Two bearing jobs meet at the tail of our seawater-lubricated propeller: radial guidance, and thrust when the vehicle backs.

The piece sits in a 16 mm hole through a 3 mm steel web that turns with the propeller at 1,750 r/min. Take the web's aft face as datum. A fixed, hard-chromed journal of 11.6 mm passes through the hole. Facing the web from aft is a fixed, chromed washer of 26 mm diameter, whose running face stands 2.7 mm from the datum at mid-play; we want 0.2 mm of gap there. The piece is fitted from aft, through an M32 × 1 thread.

Backing thrust is 220 N, and a fouled blade adds about 150 N sideways. Water must reach both running surfaces in either direction of rotation. The propeller must stay insulated from the journal. One each, 150 a year.

A flanged bush does both jobs in one piece. Phenolic laminate runs in water and insulates; it is turned and bored in one chucking, so that flange and bore are square.

The body is 16.1 mm, pressed 0.1 mm tight into the web and as long as the web is thick. The flange is 26 mm across, matches the washer and passes the thread. At 2.5 mm thick it leaves the 0.2 mm gap. Backing thrust goes from the web straight into the flange, so the press fit carries none of it. After grooves and chamfers it bears about 220 N / 315 mm² = 0.7 MPa.

The 12 mm bore has 0.4 mm of play as machined, as room for pressing in and swelling.

Three grooves, 0.6 mm deep, run along the bore and meet three round ones, 1.5 mm deep, across the flange. They feed water to the face in either direction of rotation. 1 mm of flange remains beneath them.

The model, in CadQuery:

```python
"""Tail bush."""

import cadquery as cq

THREE = [0, 120, 240]
BUSH_PRESS = 0.1
TAIL_BUSH_BORE = 12
TAIL_BUSH_SEAT = 16
WEB = 3
TAIL_FLANGE_D = 26
TAIL_FLANGE = 2.5
WATER_GROOVE, WATER_GROOVE_DEPTH = 3, 0.6
FACE_GROOVE, FACE_GROOVE_DEPTH = 4, 1.5  # of round section; they feed water to the lands in either direction of rotation


def water_grooves(body, bore, angles):
    return (
        body.faces(">Z").workplane(origin=(0, 0, 0))
        .polarArray(bore / 2 + WATER_GROOVE_DEPTH - WATER_GROOVE / 2, angles[0], 360, len(angles))
        .hole(WATER_GROOVE)
    )


def face_grooves(body, z, angles):
    """Round grooves that run outward along a thrust face."""
    groove = cq.Workplane("YZ", origin=(0, 0, z)).circle(FACE_GROOVE / 2).extrude(TAIL_FLANGE_D)
    for angle in angles:
        body = body.cut(groove.rotate((0, 0, 0), (0, 0, 1), angle))
    return body


bush = (
    cq.Workplane("XY")
    .circle(TAIL_FLANGE_D / 2).extrude(-TAIL_FLANGE)
    .edges("%CIRCLE").chamfer(0.2)
    .faces(">Z").workplane(origin=(0, 0, 0))
    .circle((TAIL_BUSH_SEAT + BUSH_PRESS) / 2).extrude(WEB)
    .faces(">Z").edges().chamfer(0.3)
    .faces(">Z").workplane(origin=(0, 0, 0))
    .hole(TAIL_BUSH_BORE)
    .edges(cq.selectors.RadiusNthSelector(0)).chamfer(0.3)
)
bush = water_grooves(bush, TAIL_BUSH_BORE, THREE)
bush = face_grooves(bush, FACE_GROOVE_DEPTH - FACE_GROOVE / 2 - TAIL_FLANGE, THREE)

result = bush
```
